Each axle of a small truck has a differential, 20,000 a year in all. This part takes the drive from a bevel pinion and closes the differential's case.

Datum: the differential's centre, with z along the axle.
- Pinion: 10 teeth, module 1, 20°, profile shift +0.3, at right angles. Its teeth lie 9.3 to 12.4 mm from the datum. Reduction: 2.5 to 1.
- Case: 17.4 mm outside, with its open rim at z = 5.3. It has four pilots for 1.6 mm countersunk screws on a 7.1 mm radius, midway between its slots for the cross.
- A cross of 1.8 mm pins, 14 mm long, lies at z = 0 in four slots of the case. The slots are 2 mm wide and open toward this part, which must keep the pins down.
- Ball bearing of 8 × 12 × 3.5 mm, from z = 8.3.
- A 5 mm output stem turns inside this part.
- Room: 13.4 mm radius; the gear's back no further than z = 8.
- Torque: 0.325 N m. Closed against dust.

One moulding does four jobs here: gear, lid, bearing seat and retainer for the cross. Cutting all that from metal would take many steps, while at 20,000 a year a mould pays for itself.

The 25 teeth follow from the reduction, with a profile shift of −0.3 to suit the pinion. At their mean radius of 10.85 mm the force is 0.325 / 0.01085 = 30 N. With a face of 3.3 mm, a module there of 0.87 and a form factor of 0.3, the roots see about 35 MPa. That calls for glass-filled nylon.

The lid is 2.2 mm thick, from the case's rim to the back at z = 7.5. Four prongs, 1.75 mm wide, reach down the slots to z = 0.95 and stop 0.05 mm above the cross's pins.

Behind the lid, a 9.2 mm shoulder stops the bearing, which runs on an 8 mm hub up to z = 12.1. The 5.2 mm bore gives the stem 0.1 mm a side. Countersinks keep the screws flush. The mould parts on the gear's back.

CAD program (CadQuery, mm):

```python
"""Ring gear. It is also the lid of the case; four prongs fill the slots over the cross."""

import math
import cadquery as cq

DRAFT = 0.7  # on moulded walls
RUN = 0.2  # running clearance in moulded and die-cast holes


def polar(length, angle):
    return length * math.cos(math.radians(angle)), length * math.sin(math.radians(angle))


RING_MODULE, RING_TEETH, BEVEL_TEETH, BEVEL_SHIFT = 1, 25, 10, 0.3
RING_R, RING_BACK = 12.5, 7.5
DIFF_R = 8.7
DIFF_ROOM = 5.3
DIFF_SCREW_R, CROSS_D, CROSS_L = 7.1, 1.8, 14
DIFF_BEARING = (8, 12, 3.5)  # MR128
DIFF_BEARING_AT = 8.3
DIFF_HUB_END = 12.1
STEM_D = 5


def half_section(points):
    """(radius, z) corners, to revolve about z."""
    return cq.Workplane("XZ").polyline(points).close()


def bevel_cone(module, teeth, mate, shift, near, far, backlash=0.16, addendum=0.85):
    """Spherical-involute bevel teeth about z between two planes; the apex is the origin, a tooth lies on +x."""
    pitch, pressure = math.atan2(teeth, mate), math.radians(20)
    reach = module * math.hypot(teeth, mate) / 2
    base = math.asin(math.sin(pitch) * math.cos(pressure))
    tip = pitch + math.atan((addendum + shift) * module / reach)
    root = pitch - math.atan((addendum + 0.25 - shift) * module / reach)

    def involute(cone):
        return math.acos(min(1, math.cos(cone) / math.cos(base))) / math.sin(base) - math.acos(min(1, math.tan(base) / math.tan(cone)))

    def corner(z, cone, tooth, side):
        half = (math.pi / 2 + 2 * shift * math.tan(pressure) - backlash) / teeth + involute(pitch) - involute(cone)
        return cq.Vector(*polar(z * math.tan(cone), 360 * tooth / teeth + side * math.degrees(half)), z)

    def section(z):
        edges, middle = [], (max(root, base) + tip) / 2
        for k in range(teeth):
            edges += [cq.Edge.makeThreePointArc(*(corner(z, c, k, -1) for c in (root, middle, tip))),
                      cq.Edge.makeLine(corner(z, tip, k, -1), corner(z, tip, k, 1)),
                      cq.Edge.makeThreePointArc(*(corner(z, c, k, 1) for c in (tip, middle, root))),
                      cq.Edge.makeLine(corner(z, root, k, 1), corner(z, root, k + 1, -1))]
        return cq.Wire.assembleEdges(edges)

    return cq.Workplane(obj=cq.Solid.makeLoft([section(near), section(far)], True))


DIFF_SCREWS = [polar(DIFF_SCREW_R, 45 + 90 * k) for k in range(4)]


def diff_hub(face):
    """Corners of the hub that a bearing runs on, from the face that it stands on."""
    r, hole = DIFF_BEARING[0] / 2, (STEM_D + RUN) / 2
    return [(r + 0.6, face), (r + 0.6, DIFF_BEARING_AT), (r, DIFF_BEARING_AT), (r, DIFF_HUB_END - 0.3), (r - 0.3, DIFF_HUB_END), (hole, DIFF_HUB_END)]


teeth = bevel_cone(RING_MODULE, RING_TEETH, BEVEL_TEETH, -BEVEL_SHIFT, 2.5, RING_BACK + 0.5).intersect(
    half_section([(DIFF_R + 0.6, 2), (RING_R - 0.1, 2), (RING_R, RING_BACK - 0.4), (DIFF_R + 0.2, RING_BACK - 0.4)])
    .revolve(360, (0, 0, 0), (0, 1, 0))
)
lid = half_section(
    [((STEM_D + RUN) / 2, DIFF_ROOM), (DIFF_R + 0.8, DIFF_ROOM), (RING_R, RING_BACK - 0.8), (RING_R, RING_BACK), *diff_hub(RING_BACK)]
).revolve(360, (0, 0, 0), (0, 1, 0))
prongs = (
    cq.Workplane("XY", origin=(0, 0, DIFF_ROOM))
    .polarArray((DIFF_ROOM + CROSS_L / 2 + 0.2) / 2, 0, 360, 4)
    .rect(CROSS_L / 2 - DIFF_ROOM - 0.2, CROSS_D - 0.05)
    .extrude(CROSS_D / 2 + 0.05 - DIFF_ROOM, taper=DRAFT)
)

result = (
    teeth.union(lid)
    .union(prongs)
    .copyWorkplane(cq.Workplane("XY", origin=(0, 0, RING_BACK)))
    .pushPoints(DIFF_SCREWS)
    .cskHole(2 * 0.9, 2 * 1.6, 90)
)
```
